Close the underside of a 23 × 12 mm servo housing, protecting the circuit board and keeping the motor from backing out of its press fit. Measured from the middle of the seam, z up, the board (20.3 × 9.3 mm, its corners cut away round the screws) has its underside at z −3.6 with solder tails to z −4.0 and must not be bent; the Ø10 mm motor at x −6.29, with two flats 8 mm apart in x, reaches down to z −2.8 and its Ø2.8 mm rear boss to z −3.6, give or take 0.2 mm. Four 1 mm screws with heads Ø1.8 × 0.5 mm pass upward at (±10, ±4.5), six locating tongues 0.8 mm long come down with their outer faces 1.25 mm inside the housing's outline, and three Ø1.1 mm lead cores leave side by side at x 11.5, z 0; nothing may reach below z −5.5, the hull is damp, and 300,000 are needed a year.

The cover has to back the motor without touching the board, although the motor's length varies.

Three cones on the floor meet the rear boss. They are 0.74 mm high and taper from 0.8 to 0.2 mm, so their tips crush under a long motor. Behind one that is 0.2 mm short they leave 0.16 mm, which still keeps it from backing out. The corner ledges stay 0.4 mm below the board, and the floor 0.3 mm below the solder tails.

It is a plain ABS tray, moulded with 0.5° draft and no side actions. Walls and floor are 1.2 mm, and the total depth is 5.5 mm. The side walls are relieved to 0.92 mm around the motor.

Corner notches 0.6 mm deep sink the screw heads by 0.1 mm, so the base stays flat. Half of the lead's slot lies in the end wall, with a ridge that presses the cores against the shell above. That does not seal it: after assembly a smear of neutral-cure silicone must close the exit. The rest of the seam has no seal and lets damp air in, so the case alone does not protect the board: it must be lacquered before it is fitted, with its solder holes masked, and its joints after soldering. Nor may the servo stand in water.

The part in CadQuery (millimetres):

```python
"""Bottom cover. The tray under the board; it bears on the motor alone, and its ledges stand clear. Its origin lies in the lower seam."""

import cadquery as cq

CASE_L, CASE_W, CORNER_R = 23, 12, 0.6
COVER_H = 5.5
MIDDLE_H = 10.4
WALL = 1.2
DRAFT = 0.5
EDGE_R = 0.25
NOTCH, NOTCH_H = 2.5, 0.6  # corner recesses for the screw heads
LEDGE = 3.4
SCREW_INSET = 1.5
SCREW_CLEAR_D = 1.15
TIGHT_CENTRES = [5.75, 6, 6, 6]
CENTRE_PLAY = 0.02
CENTRES = [tight + CENTRE_PLAY for tight in TIGHT_CENTRES]
OUTPUT_X = CASE_L / 2 - 6
PIN_X = OUTPUT_X - CENTRES[3]
MOTOR_X = PIN_X - CENTRES[0]
SEAM_Z = COVER_H + MIDDLE_H
SEAT_Z = SEAM_Z - WALL  # the motor's front face, above the cover's base
MOTOR_D, MOTOR_FLATS, MOTOR_L = 10, 8, 12
MOTOR_BOSS_H = 0.8
POCKET_PLAY = 0.08  # round the motor at the seam; the draft narrows it downward
MOTOR_CRUSH = 0.04
CONE_CIRCLE_D, CONE_D, CONE_TIP_D, CONES = 2, 0.8, 0.2, 3
BOARD_T = 0.8
BOARD_Z = SEAT_Z - MOTOR_L - BOARD_T
LEDGE_GAP = 0.4  # under the board, for the tolerance of the motor's length
CORE_D, CORE_PLAY = 1.1, 0.1
EXIT_W, EXIT_H = 3 * CORE_D + CORE_PLAY, CORE_D + CORE_PLAY
GRIP_H, GRIP_L = 0.9, 0.5  # gap and length of the ridges that pinch the cores
SCREW_PLACES = [(sx * (CASE_L / 2 - SCREW_INSET), sy * (CASE_W / 2 - SCREW_INSET)) for sx in (-1, 1) for sy in (-1, 1)]


def outer_plan(length=CASE_L, radius=CORNER_R):
    return cq.Sketch().rect(length, CASE_W).vertices().fillet(radius).reset()


def corner_plan(size):
    """Four squares that reach size into the corners of the case, rounded about the screws."""
    return (
        cq.Sketch()
        .rarray(CASE_L, CASE_W, 2, 2)
        .rect(2 * size, 2 * size)
        .reset()
        .vertices()
        .fillet(size - SCREW_INSET)
        .reset()
    )


def room(height, corner=None):
    """The inside of a shell, less what stands in its corners."""
    inside = cq.Workplane("XY").rect(CASE_L - 2 * WALL, CASE_W - 2 * WALL).extrude(height, taper=DRAFT)
    if corner:
        posts = cq.Workplane("XY").placeSketch(corner_plan(corner)).extrude(height, taper=-DRAFT)
        inside = inside.cut(posts)
    return inside


def motor_room(height, play=0):
    """Room for the motor's can: round, with two flats."""
    flats = cq.Workplane("XY").rect(MOTOR_FLATS + 2 * play, 2 * MOTOR_D).extrude(height, taper=DRAFT)
    return cq.Workplane("XY").circle(MOTOR_D / 2 + play).extrude(height, taper=DRAFT).intersect(flats)


def lead_notch():
    """The slot in the end wall, half in each shell; a ridge in each half grips the three cores."""
    ridges = (
        cq.Workplane("XY", origin=((CASE_L - WALL) / 2, 0, 0))
        .pushPoints([(0, 0, side * (GRIP_H + EXIT_H) / 2) for side in (1, -1)])
        .box(GRIP_L, EXIT_W, EXIT_H)
    )
    return (
        cq.Workplane("YZ")
        .workplane(offset=CASE_L / 2)
        .slot2D(EXIT_W, EXIT_H)
        .extrude(2 * WALL, both=True)
        .cut(ridges)
    )


ledge, floor = BOARD_Z - LEDGE_GAP - COVER_H, WALL - COVER_H
base = cq.Workplane("XY").workplane(offset=-COVER_H)
cover = (
    cq.Workplane("XY")
    .placeSketch(outer_plan())
    .extrude(-COVER_H, taper=DRAFT)
    .faces("<Z")
    .edges()
    .fillet(EDGE_R)
    .cut(base.placeSketch(corner_plan(NOTCH)).extrude(NOTCH_H))
)

# Room, board ledges, relief for the motor and screw holes
cover = (
    cover.cut(room(ledge))
    .cut(room(floor, corner=LEDGE))
    .cut(motor_room(ledge, POCKET_PLAY).translate((MOTOR_X, 0, 0)))
    .cut(lead_notch())
    .cut(base.pushPoints(SCREW_PLACES).circle(SCREW_CLEAR_D / 2).extrude(COVER_H, taper=-DRAFT))
)

# Cones back the motor's rear boss, and crush under a long motor
cone = cq.Solid.makeCone(CONE_D / 2, CONE_TIP_D / 2, SEAT_Z - MOTOR_L - MOTOR_BOSS_H + MOTOR_CRUSH - WALL)
cones = (
    cq.Workplane("XY")
    .polarArray(CONE_CIRCLE_D / 2, 0, 360, CONES)
    .eachpoint(lambda place: cone.moved(place))
    .translate((MOTOR_X, 0, floor))
)

result = cover.union(cones)
```
